- Turning foot of a robot arm: joins swing reducer to turret, carries the swing motor and encloses greased gears.
- Datum: swing axis, reducer's flange face; z up, angles from straight ahead.
- Reducer below: spigot Ø200 × 14, fourteen M10 screws on Ø233.
- Gear Ø180, z = 50 to 68, screw heads to 74. Fixed tube Ø65 up to z = 95, with shaft seal 65 × 85 × 10.
- Motor: 120 out at 155°, face at z = 102, shaft down; pilot Ø110, four M8 on Ø145. Pinion Ø68, with its end screw, reaches z = 37.
- Turret foot at z = 28, radius 110 to 168, open from 105° to 192°. On radius 152: M10 at −162, −149, −90, −45, 35, 55, 75, 95°; 10 mm pins at −67, 45°.
- Stop pin at 0°, radius 178: foot 80 × 30, sunk 11, two M10 52 apart; 32 kN sideways.
- Gauge pin Ø8: radius 210, −45°.
- 2,300 N m swing, 2,450 N m tilt; 400 yearly.

One casting does all these jobs, which keeps the gear centres in one piece of metal and the grease behind few joints. Sand-cast A356 on one core suits 400 a year and is light for a plate 400 across.

The plate is 28 thick. Fourteen M10 threads from below and eight from above hold reducer and turret. The stop pin's pocket is 30 wide and 11 deep, so the 32 kN blow presses with 32,000 / 330 = 97 MPa on average.

A round tower stands on the plate. Its room has a radius of 96, 6 more than the gear, and its outside is 106, so it passes inside the turret's foot. The roof, from z = 79 to 93, holds the tube's seal and two M10×1 grease threads.

The motor's pedestal, 138 square, rises where the turret's foot is open. Its room joins the gear's and keeps 5 below the pinion's end screw. A lug at −45° carries the gauge hole.

CAD program (CadQuery, mm):

```python
"""Gear case. Here z counts from the floor: the reducer's flange face, the brief's z = 0, lies at z = 203."""

import math
import cadquery as cq

ZERO_PIN = 8  # the gauge pin that sets an axis to its zero, through a reamed hole in each of its links
DRAFT = 1.2
STOCK = 3
LEAD_IN = 0.8
PITCH = {8: 1.25, 10: 1.5}
CLEAR = {10: 11}
MOTOR_STEP = (3.2, 1.55)
GREASE_THREAD = (10, 1)

J1_MOTOR_FRAME, J1_MOTOR_PILOT, J1_MOTOR_BOLTS, J1_MOTOR_SCREW = 130, 110, 145, 8
J1_ZERO_AT = (210, -45)
J1_CASE_D = 200
J1_CASE_Z = (141, 217)
J1_CASE_BOLTS = (233, 14)
MODULE = 2
PINION_TEETH = 32
GEAR_TEETH = 88
J1_MOTOR_ANGLE, J1_MOTOR_FACE = 155, 305
TUBE_D = 65
TUBE_SEAL = (65, 85, 10)
PLATE_R, PLATE_Z, PLATE_LUG = 200, (203, 231), [(190, -42), (205, -30), (221, -20)]
GEAR_ROOM_R, GEAR_ROOM_TOP, GEAR_CASE_R, GEAR_CASE_TOP, PINION_ROOM_Z = 96, 282, 106, 296, 235
J1_BUFFER_R = 178
J1_FOOT, J1_FOOT_SUNK, J1_FOOT_SCREWS, J1_FOOT_SINK = (80, 30, 14), 11, 52, (18.5, 5.5)  # the pin's foot, let into the plate from below
TURRET_BOLT_R = 152
TURRET_BOLTS, TURRET_DOWELS = (-162, -149, -90, -45, 35, 55, 75, 95), (-67, 45)  # degrees
TURRET_DOWEL = (10, 20)
TURRET_DOWEL_SUNK = 11


def polar(r, angle, centre=(0, 0)):
    return centre[0] + r * math.cos(math.radians(angle)), centre[1] + r * math.sin(math.radians(angle))


J1_MOTOR_AT = polar(MODULE * (PINION_TEETH + GEAR_TEETH) / 2, J1_MOTOR_ANGLE)


def level(z, at=(0, 0)):
    """A horizontal workplane at height z."""
    return cq.Workplane("XY", origin=(at[0], at[1], z))


def circle_of(bolts, start=0, centre=(0, 0)):
    """Places on a bolt circle (diameter, count)."""
    return [polar(bolts[0] / 2, start + 360 * k / bolts[1], centre) for k in range(bolts[1])]


def tap_drill(d, pitch):
    return round(d - pitch + 0.001, 1)


def blind_hole(d, depth, core, drilled):
    """A hole of diameter d down from the origin, with its core drilled deeper."""
    small = core / 2
    return (
        cq.Workplane("XZ")
        .polyline([(0, 0), (0, -drilled - small * math.tan(math.radians(20))), (small, -drilled),
                   (small, -depth), (d / 2, -depth), (d / 2, 0)])
        .close()
        .revolve(360, (0, 0), (0, 1))
    )


def tapped_hole(d, depth):
    return blind_hole(d, depth, tap_drill(d, PITCH[d]), depth + 2 * PITCH[d])


def holes(tool, places, z):
    """The same hole at each place, with its mouth at height z."""
    shape = tool.val()
    return level(z).pushPoints(places).eachpoint(lambda at: shape.moved(at), True)


def gear_case_body():
    high, square = PLATE_Z[1] + STOCK, J1_MOTOR_FRAME + 8
    plate = level(PLATE_Z[0]).circle(PLATE_R).extrude(high - PLATE_Z[0], taper=DRAFT)

    corners = PLATE_LUG + [(x, -y) for x, y in PLATE_LUG[::-1]]
    lug_outline = (
        cq.Sketch()
        .polygon(corners + corners[:1])
        .vertices(">X")
        .fillet(4)
        .reset()
        .vertices(cq.selectors.BoxSelector((204, -31, -1), (206, 31, 1)))
        .fillet(6)
        .reset()
    )
    lug = level(PLATE_Z[0]).placeSketch(lug_outline).extrude(high - PLATE_Z[0], taper=DRAFT)

    gear_case = (
        level(high - 5)
        .circle(GEAR_CASE_R)
        .extrude(GEAR_CASE_TOP - high + 5, taper=DRAFT)
        .faces(">Z")
        .edges()
        .fillet(6)
    )

    pedestal = (
        level(high - 5, J1_MOTOR_AT)
        .placeSketch(cq.Sketch().rect(square, square).vertices().fillet(22).reset())
        .extrude(J1_MOTOR_FACE - high + 5, taper=DRAFT)
        .intersect(level(PLATE_Z[0]).circle(PLATE_R - 3).extrude(J1_MOTOR_FACE + 10 - PLATE_Z[0]))
    )

    body = plate
    for angle in (-45, 45):
        body = body.union(lug.rotate((0, 0, 0), (0, 0, 1), angle))
    return body.union(gear_case).union(pedestal)


def gear_case_shelf():
    """The part of the plate's top that is milled: all but the gear room and the motor's pedestal."""
    square = J1_MOTOR_FRAME + 8
    left, right = -PLATE_R - 60, J1_MOTOR_AT[0] + square / 2 + 1
    pedestal = (
        level(PLATE_Z[1], ((left + right) / 2, J1_MOTOR_AT[1]))
        .rect(right - left, square + 2)
        .extrude(STOCK + 1)
        .edges("|Z")
        .fillet(23)
    )
    return (
        level(PLATE_Z[1])
        .circle(PLATE_R + 30)
        .circle(GEAR_CASE_R + 1)
        .extrude(STOCK + 1)
        .cut(pedestal)
        .edges("|Z")
        .edges(cq.selectors.BoxSelector((-120, -30, PLATE_Z[1]), (-30, 110, PLATE_Z[1] + STOCK + 1)))
        .fillet(10)
    )


def gear_room():
    """The room for the gear, with the reducer's seat below it and the tube's seal above."""
    case_r, seal_r, tube_r = J1_CASE_D / 2, TUBE_SEAL[1] / 2, (TUBE_D + 3) / 2
    seat_top, seal_top = J1_CASE_Z[1] + 1, GEAR_ROOM_TOP + TUBE_SEAL[2]
    return (
        cq.Workplane("XZ")
        .moveTo(0, PLATE_Z[0])
        .lineTo(case_r + LEAD_IN, PLATE_Z[0])
        .lineTo(case_r, PLATE_Z[0] + LEAD_IN)
        .lineTo(case_r, seat_top)
        .lineTo(GEAR_ROOM_R, seat_top)
        .lineTo(GEAR_ROOM_R, GEAR_ROOM_TOP - 5)
        .tangentArcPoint((GEAR_ROOM_R - 5, GEAR_ROOM_TOP), relative=False)
        .lineTo(seal_r + LEAD_IN, GEAR_ROOM_TOP)
        .lineTo(seal_r, GEAR_ROOM_TOP + LEAD_IN)
        .lineTo(seal_r, seal_top)
        .lineTo(tube_r, seal_top)
        .lineTo(tube_r, seal_top + 5)
        .lineTo(0, seal_top + 5)
        .close()
        .revolve(360, (0, 0), (0, 1))
    )


def pinion_room():
    wide = J1_MOTOR_FRAME - 24
    return (
        level(PINION_ROOM_Z, J1_MOTOR_AT)
        .rect(wide, wide)
        .extrude(GEAR_ROOM_TOP - 2 - PINION_ROOM_Z)
        .edges("|Z")
        .fillet(40)
        .faces("|Z")
        .edges()
        .fillet(4)
    )


def motor_seat():
    """The pilot bore, under a step for the O-ring."""
    wide, deep = MOTOR_STEP
    core, r = J1_MOTOR_PILOT / 2 - STOCK - 1, J1_MOTOR_PILOT / 2
    step = J1_MOTOR_FACE - deep
    return (
        cq.Workplane("XZ")
        .polyline([(0, GEAR_ROOM_TOP - 10), (core, GEAR_ROOM_TOP - 10), (core, J1_MOTOR_FACE - 7),
                   (r, J1_MOTOR_FACE - 7), (r, step - LEAD_IN), (r + LEAD_IN, step),
                   (r + wide, step), (r + wide, J1_MOTOR_FACE), (0, J1_MOTOR_FACE)])
        .close()
        .revolve(360, (0, 0), (0, 1))
        .translate((J1_MOTOR_AT[0], J1_MOTOR_AT[1], 0))
    )


case = (
    gear_case_body()
    .cut(gear_case_shelf())
    .cut(gear_room())
    .cut(pinion_room())
    .cut(motor_seat())
)

# the reducer's screws, from below
case_screw = tapped_hole(10, 21).rotate((0, 0, 0), (1, 0, 0), 180)
case = case.cut(holes(case_screw, circle_of(J1_CASE_BOLTS, 10), PLATE_Z[0]))

# the motor's screws
motor_bolts = circle_of((J1_MOTOR_BOLTS, 4), 45, J1_MOTOR_AT)
case = case.cut(holes(tapped_hole(J1_MOTOR_SCREW, 17), motor_bolts, J1_MOTOR_FACE))

# the turret's screws and dowels
turret_screws = [polar(TURRET_BOLT_R, a) for a in TURRET_BOLTS]
turret_pins = [polar(TURRET_BOLT_R, a) for a in TURRET_DOWELS]
dowel_depth = TURRET_DOWEL_SUNK + 1
dowel_hole = blind_hole(TURRET_DOWEL[0], dowel_depth, TURRET_DOWEL[0] - 0.2, dowel_depth + 1.5)
case = case.cut(holes(tapped_hole(10, 22), turret_screws, PLATE_Z[1]))
case = case.cut(holes(dowel_hole, turret_pins, PLATE_Z[1]))

# the grease outlet and its spare: both hold the casting for milling
grease_holes = [polar(72, a) for a in (75, 255)]
case = case.cut(level(GEAR_ROOM_TOP).pushPoints(grease_holes).circle(GREASE_THREAD[0] / 2).extrude(17))

# the stop's foot and its screws
case = case.cut(level(PLATE_Z[0], (J1_BUFFER_R, 0)).slot2D(J1_FOOT[0], J1_FOOT[1], 90).extrude(J1_FOOT_SUNK))
stop_screws = [(J1_BUFFER_R, s * J1_FOOT_SCREWS / 2) for s in (-1, 1)]
case = case.copyWorkplane(level(PLATE_Z[1])).pushPoints(stop_screws).cboreHole(CLEAR[10], *J1_FOOT_SINK)

# the zero pin's hole
case = case.copyWorkplane(level(PLATE_Z[1])).pushPoints([polar(*J1_ZERO_AT)]).hole(ZERO_PIN)

result = case
```
